Four of these hold a drone's drive deck under its battery tray, one near each corner. The faces of the two plates are 104 mm apart. The deck is 3 mm thick and the tray 2 mm, and both have 3.4 mm holes at the post positions.

In flight the deck hangs from the posts. On a hard landing each is pressed with about 80 N, and the four together must keep the deck from swaying. The plates have to come apart for service, from outside, with a hex key. Leads are taped along the posts, and a cable opening in the tray begins 4.5 mm from each post's centre, so stay under 8 mm across. Quantity: 40 a year.

The post is a 6 mm round bar, 104 mm long, with an M3 thread in each end. Screws through the plates then reach it from outside, and either plate comes off alone.

Strength is no issue: with pinned ends the bar buckles at about 4 kN, against 80 N. Sway matters more. Four posts held firmly at both ends resist it with about 190 N/mm. The diameter also leaves 1.5 mm of metal round each thread and stays clear of the cable opening.

The threads are 8 mm deep in holes drilled 11 mm to the shoulder. An M3 x 8 screw engages 5 mm through the deck and 6 mm through the tray, so it never bottoms.

It is turned from 6061 bar: faced, drilled and tapped at both ends. Facing sets the length that keeps the deck level. The outer edges have a 0.3 mm chamfer, and the smooth round side suits the taped leads.

The part in FreeCAD (millimetres):

```python
"""Deck post."""

import math
import FreeCAD as App
import Part
from FreeCAD import Vector

M3 = 3
M3_CORE = 2.5
DECK_Z = 152
DECK_T = 3
POST_D = 6
POST_THREAD = 8
POST_DRILL = 11
TRAY_Z = 259
DECK_POST_L = TRAY_Z - DECK_Z - DECK_T


def turned(points):
    """The half section of a round piece, as (radius, z)."""
    corners = [Vector(r, 0, z) for r, z in points]
    return Part.Face(Part.makePolygon(corners + corners[:1]))


def drill_point(d):
    return d / 2 / math.tan(math.radians(59))


length = DECK_POST_L

end = [(0, POST_DRILL + drill_point(M3_CORE)), (M3_CORE / 2, POST_DRILL), (M3_CORE / 2, POST_THREAD), (M3 / 2, POST_THREAD), (M3 / 2, 0), (POST_D / 2 - 0.3, 0), (POST_D / 2, 0.3)]
section = turned(end + [(r, length - z) for r, z in end[::-1]])
post = section.revolve(Vector(0, 0, 0), Vector(0, 0, 1), 360)

result = post
Part.show(result)
```
